People pull a pool robot out of the water by this part, which is also the visible front of its upper body. From mid-width on the face of the shell's bulkhead, level with the lower fixing points, the shell offers 3.5 mm tapping screws, 13 mm long, through its 3.1 mm wall at 127.5 mm to each side, at heights 0 and 10. The flooded robot hangs with 160 N that pull straight forward at a point 36 mm ahead and 35 mm up. A soft-cornered grip liner is screwed on from behind at ±45 mm, 25 mm ahead and 33.5 mm up, with 2.9 mm screws; the outer face continues the body's skin, about 47 mm ahead at most, with 0.3 mm seams to shell and deck. It stands in sun and pool water, and 40,000 are made yearly.

Sun and chlorine on a visible part call for ASA, injection moulded and pulled forward. The shape is a bar across the nose with an arm on each side that runs back to the bulkhead and, above the shell's edge, about 45 mm past it to the deck.

The pull tries to tip the handle about the lower bosses. Around their lower edge it has a lever of 39 mm, so 160 × 39 = 6,240 N mm, and each upper screw takes about 210 N. The bosses, 7.4 mm across, give the screws over 6 mm of full thread behind their tapered tips: 210/(π × 3.5 × 6.6) = 2.9 MPa of shear, which is low even after years of use. The bosses run forward into the outer skin, so the load passes straight into it.

The skin is 2.5 mm thick and open at the back, which alone would let the bar twist. Two ribs along its length stiffen it and reach into the liner that closes it. The hand hole behind the bar widens toward the rear, so that a wet hand finds its way in.

CAD program (CadQuery, mm):

```python
"""Handle fascia. The nose points to -y; z is up. Mid-width on the bulkhead's face, level with the lower screws, is (0, -153.7, 144.5)."""

import math
import cadquery as cq

SIDES = (1, -1)
FAR = 260  # beyond the whole robot
WALL = 2.5  # housings
SEAM = 0.3  # gap between two covers
BIG, SMALL = 3.5, 2.9
PILOT = {BIG: 2.8, SMALL: 2.3}
BOSS = {BIG: 7.4, SMALL: 6.2}
FOOT_Z, CHIN_Z, SKIRT_Z, CAP_Z = 70, 105, 131, 250
SKIRT = [(0, 200.5), (60, 200.3), (112, 198.5), (137, 191.5), (148, 176), (160, 133), (172, 72), (177, 8), (174, -50), (165, -105), (160, -135)]
SKIRT_FASCIA = [(155, -165), (138, -187), (101, -199), (50, -203), (0, -204)]
CHIN_NOSE = [(154, -167), (139, -191), (101, -204), (50, -206.5), (0, -207)]
WAIST = [(0, 182, 179), (55, 181.5, 179), (98, 179, 180), (121, 174, 183), (131, 160, 186), (142, 125, 182), (157, 72, 171), (167, 8, 162), (167, -50, 158), (161, -105, 157), (157, -135, 157)]
WAIST_FASCIA = [(152, -162, 158), (130, -182, 163), (97, -195, 170), (50, -199.5, 171), (0, -200.5, 171)]
SHOULDER = [(0, 178, 204), (52, 177.5, 204), (94, 175.5, 204), (115, 171, 204), (124, 158, 204), (131, 123, 205), (139, 72, 207), (146, 8, 207), (150, -50, 205), (151, -98, 197),
            (147, -117, 194), (136, -138, 191), (118, -165, 188), (95, -185, 187), (50, -192, 187), (0, -193, 187)]
RIDGE = [(0, 168, 215), (48, 167.5, 214), (84, 166, 213), (99, 163, 213), (104, 153, 214), (107, 121, 217), (112, 72, 221), (117, 8, 222), (118, -50, 221), (115, -96, 215),
         (112, -116, 211), (107, -135, 207), (98, -157, 202), (84, -174, 197), (46, -180, 197), (0, -181, 197)]
FLARE = [0.36] * 5 + [0.33, 0.3, 0.27, 0.27, 0.33, 0.42] + [0.5] * 5  # half way down from the waist, the wall has flared by this share
CROWN = [(215, 208.5), (170, 214), (130, 218.3), (80, 222.5), (20, 225.7), (-30, 226.2), (-80, 222), (-114, 215.7), (-145, 208), (-180, 197.5), (-215, 185)]  # (y, z) along the middle
CROWN_R = 1700
SEAM_LINE = [(215, 199), (170, 200), (100, 202), (20, 203.5), (-45, 201), (-82, 196.5), (-108, 190.5), (-131, 179.5), (-154, 161.5)]  # (y, z) of the shell's upper edge
BULKHEAD_Y = SEAM_LINE[-1][0]
DECK_EDGE = [(104, -143), (165, -97.5)]  # (x, y) of the seam between deck and fascia
ARCH = [(91, 162), (146, 120), (156, 131)]  # (x, z) of the fascia's lower edge
GRIP = [(0, -182), (45, -181), (76, -178.5), (89, -172), (97, -159), (105, -141), (113, -122)]  # (x, y) of the hand hole


def lean(height, angle):
    return abs(height) * math.tan(math.radians(angle))


def both(points):
    """Each (x, ...) and its mirror image."""
    return [(s * p[0], *p[1:]) for p in points for s in SIDES]


def whole(half):
    """A symmetric outline from its right half."""
    return [*half, *((-p[0], *p[1:]) for p in half[::-1] if p[0])]


def pin(at, d, start, length, draft):
    """A round pin of diameter d at y = start, which narrows toward -y by its draft."""
    return cq.Solid.makeCone(d / 2, d / 2 - lean(length, draft), length, cq.Vector(at[0], start, at[1]), cq.Vector(0, -1, 0))


def boss(at, size, face, root):
    """A screw boss, from the face that the screw enters to its root."""
    return cq.Workplane(obj=pin(at, BOSS[size], face, face - root, -0.6))


def pilot(at, size, face, depth):
    """The cored hole of a boss, with its lead-in."""
    return cq.Workplane(obj=pin(at, PILOT[size] + 0.1, face, depth, 0.5)).union(cq.Workplane(obj=pin(at, PILOT[size] + 1, face, 0.5, 45)))


def shifted(points, t):
    """An open polyline moved by t to its left."""
    ways = [(cq.Vector(b) - cq.Vector(a)).normalized() for a, b in zip(points, points[1:])]
    left = [cq.Vector(-w.y, w.x, 0) for w in ways]
    return [(cq.Vector(p) + (a + b) * (t / (1 + a.dot(b)))).toTuple()[:2] for p, a, b in zip(points, left[:1] + left, left + left[-1:])]


def wider(p, z):
    return cq.Vector(p.x * (1 + (p.z - z) / 5000), p.y * (1 + (p.z - z) / 5000), z)


def creases():
    """The skin's outlines from foot to cap."""
    skirt = [cq.Vector(x, y, SKIRT_Z) for x, y in SKIRT + SKIRT_FASCIA]
    waist = [cq.Vector(p) for p in WAIST + WAIST_FASCIA]
    chin = [wider(p, CHIN_Z) for p in skirt[:len(SKIRT)]] + [cq.Vector(x, y, CHIN_Z) for x, y in CHIN_NOSE]
    hollow = [cq.Vector(w.x + (s.x - w.x) * f, w.y + (s.y - w.y) * f, (w.z + s.z) / 2) for s, w, f in zip(skirt, waist, FLARE)]
    shoulder = [cq.Vector(p) for p in SHOULDER]
    eave = [s + (cq.Vector(r) - s) * 1.35 for s, r in zip(shoulder, RIDGE)]
    return [[wider(p, FOOT_Z) for p in chin], chin, skirt, hollow, waist, shoulder, eave, [wider(p, CAP_Z) for p in eave]]


def walls(t):
    """The body inside the walls and the roof's chamfer, t under the surface."""
    rings = creases()
    steps = [0.0]
    for a, b in zip(rings[4], rings[4][1:]):
        steps.append(steps[-1] + (b - a).Length)
    halves = []
    for k, ring in enumerate(rings):
        points = []
        for i, p in enumerate(ring):
            if p.x == 0:
                run = cq.Vector(1 if i == 0 else -1, 0, 0)
            else:
                run = (ring[i + 1] - p).normalized() + (p - ring[i - 1]).normalized()
            rises = [rings[j + 1][i] - rings[j][i] for j in (max(k - 1, 0), min(k, len(rings) - 3))]
            a, b = (run.cross(rise).normalized() for rise in rises)
            inward = (a + b) * (t / (1 + a.dot(b)))
            points.append(p + (cq.Vector(inward.x, inward.y, 0) if k in (0, len(rings) - 1) else inward))
        size = (ring[1] - ring[0]).Length / steps[1], (ring[-1] - ring[-2]).Length / (steps[-1] - steps[-2])
        tangents = [cq.Vector(size[0], 0, 0), cq.Vector(-size[1], 0, 0)]
        halves.append(cq.Edge.makeSpline(points, tangents=tangents, parameters=steps, scale=False))
    right = [cq.Face.makeRuledSurface(halves[a], halves[b]) for a, b in [(0, 1), (1, 2), (4, 5), (5, 6), (6, 7)]]
    # The hollow flank runs smoothly from skirt to waist; its outer face is the one farthest from the middle
    flank = cq.Solid.makeLoft([cq.Wire.assembleEdges([w, cq.Edge.makeLine(w.endPoint(), w.startPoint())]) for w in halves[2:5]])
    right.append(max(flank.Faces(), key=lambda f: f.Center().x))
    ends = [cq.Face.makeFromWires(cq.Wire.assembleEdges([w, w.mirror("YZ")])) for w in (halves[0], halves[-1])]
    return cq.Solid.makeSolid(cq.Shell.makeShell([*right, *(f.mirror("YZ") for f in right), *ends])).fix()


def sky(t):
    """All that lies above the crowned roof, lowered by t."""
    x, drop = 170, 170 ** 2 / (2 * CROWN_R)
    sections = [
        cq.Workplane("XZ", origin=(0, y, 0))
        .moveTo(-x, z - t - drop)
        .threePointArc((0, z - t), (x, z - t - drop))
        .lineTo(x, FAR)
        .lineTo(-x, FAR)
        .close()
        .val()
        for y, z in CROWN
    ]
    return cq.Solid.makeLoft(sections)


def hood(t):
    """The upper body, t under its surface."""
    return cq.Workplane(obj=walls(t)).cut(cq.Workplane(obj=sky(t)))


def arch_outline(t, up=True):
    """What lies above (or below) the fascia's lower edge, raised by t, seen from the front."""
    line = shifted([(0, ARCH[0][1]), *ARCH, (200, ARCH[-1][1])], t)
    return whole([*line[1:], (200, FAR if up else 0)])


def deck_plan(t):
    """What lies ahead of the seam between deck and fascia, moved back by t."""
    line = shifted([(0, DECK_EDGE[0][1]), *DECK_EDGE, (200, DECK_EDGE[1][1])], t)
    return cq.Workplane("XY").polyline(whole([*line[1:], (200, -FAR)])).close().extrude(FAR)


FASCIA_SCREWS = both([(127.5, 154.5), (127.5, 144.5)])  # (x, z); a driver has a lane 14 wide inside the shell
LINER_SCREWS, LINER_SEAT = both([(45, 178)]), -179  # (x, z)
BAR_RIBS = (170.5, 185.2)
BEVEL_Y, BEVEL_RISE, FASCIA_TIP = (-207, -189), 12, 121.3


def bulkhead_y(z):
    return BULKHEAD_Y + (z - ARCH[1][1]) * lean(1, 0.6)


def bevel(t):
    """The bevel under the handle bar, raised by t."""
    sections = [(BEVEL_Y[0] - 6 + t * 0.3, BEVEL_RISE * 4 / 3 + t), (BEVEL_Y[1] + t * 0.3, t + 0.1), (-181, t - 0.1)]
    wires = [cq.Wire.makePolygon([cq.Vector(x, y, z) for x, z in arch_outline(rise, False)], close=True) for y, rise in sections]
    return cq.Workplane(obj=cq.Solid.makeLoft(wires, True))


def fascia_region(t):
    """Where the fascia lies, t inside its seams."""
    edge = shifted(SEAM_LINE, -t)
    side = (
        cq.Workplane("YZ", origin=(-FAR, 0, 0))
        .spline(edge)
        .lineTo(BULKHEAD_Y - t, SEAM_LINE[-1][1] - 1)
        .lineTo(BULKHEAD_Y - t, 100)
        .lineTo(-FAR, 100)
        .lineTo(-FAR, FAR)
        .lineTo(edge[0][0], FAR)
        .close()
        .extrude(2 * FAR)
    )
    front = cq.Workplane("XZ", origin=(0, FAR, 0)).polyline(arch_outline(t - SEAM)).close().extrude(2 * FAR)
    return side.intersect(front).intersect(deck_plan(-t / 2))


LINER_ROWS = [(156, 156, 1.5, 12), (169, 169, 7.5, 21), (181, 185, 8.5, 19), (192, 200, 3, 4), (215, 215, -8, -14)]


def liner_hole(t):
    """The room for the hand behind the liner, grown by t."""
    share = [0, 0, 0.15, 0.5, 0.9, 1, 1]
    steps = [0, 20, 39, 53, 67, 98, 143]
    rings = []
    for z0, z1, middle, ends in LINER_ROWS:
        half = [(*shifted(GRIP, middle + (ends - middle) * f - t)[i], z0 + (z1 - z0) * f) for i, f in enumerate(share)]
        half[3:5] = [(x - 0.25 * ends * f, y - 0.3 * ends * f, z) for (x, y, z), f in zip(half[3:5], (0.5, 0.3))]
        points = [cq.Vector(p) for p in whole([(0, *half[0][1:]), *half[1:]][::-1])]
        curve = cq.Edge.makeSpline(points, parameters=[*steps, *(286 - s for s in steps[-2::-1])])
        rings.append(cq.Wire.assembleEdges([curve, cq.Edge.makeLine(points[-1], points[0])]))
    return cq.Workplane(obj=cq.Solid.makeLoft(rings))


hand_hole = cq.Workplane("XY").spline(whole(GRIP[::-1])).close().extrude(FAR)
below_tip = cq.Workplane("XY").box(2 * FAR, FAR, FASCIA_TIP, centered=(True, False, False)).translate((0, -FAR, 0))

fascia = (
    hood(0)
    .cut(bevel(0.2))
    .cut(hood(WALL).cut(bevel(WALL)))
    .intersect(fascia_region(SEAM))
    .cut(hand_hole)
    .cut(below_tip)
)

# Two ribs along the bar reach into the liner
mid_wall = hood(WALL / 2)
room = mid_wall.cut(bevel(WALL)).cut(liner_hole(WALL + 0.9))
for z in BAR_RIBS:
    rib = cq.Workplane("ZX", origin=(0, -200, z)).rect(2.1, 2 * FAR).extrude(BULKHEAD_Y - 6 + 200, taper=0.55)
    fascia = fascia.union(rib.intersect(room))

# Bosses toward the shell's bulkhead and the liner
screws = [(p, BIG, bulkhead_y(p[1])) for p in FASCIA_SCREWS] + [(p, SMALL, LINER_SEAT) for p in LINER_SCREWS]
for p, size, y in screws:
    fascia = fascia.union(boss(p, size, y, -205).intersect(mid_wall))
core = hood(WALL - 0.4)
for p, size, y in screws:
    fascia = fascia.cut(pilot(p, size, y, 34).intersect(core))

result = fascia
```
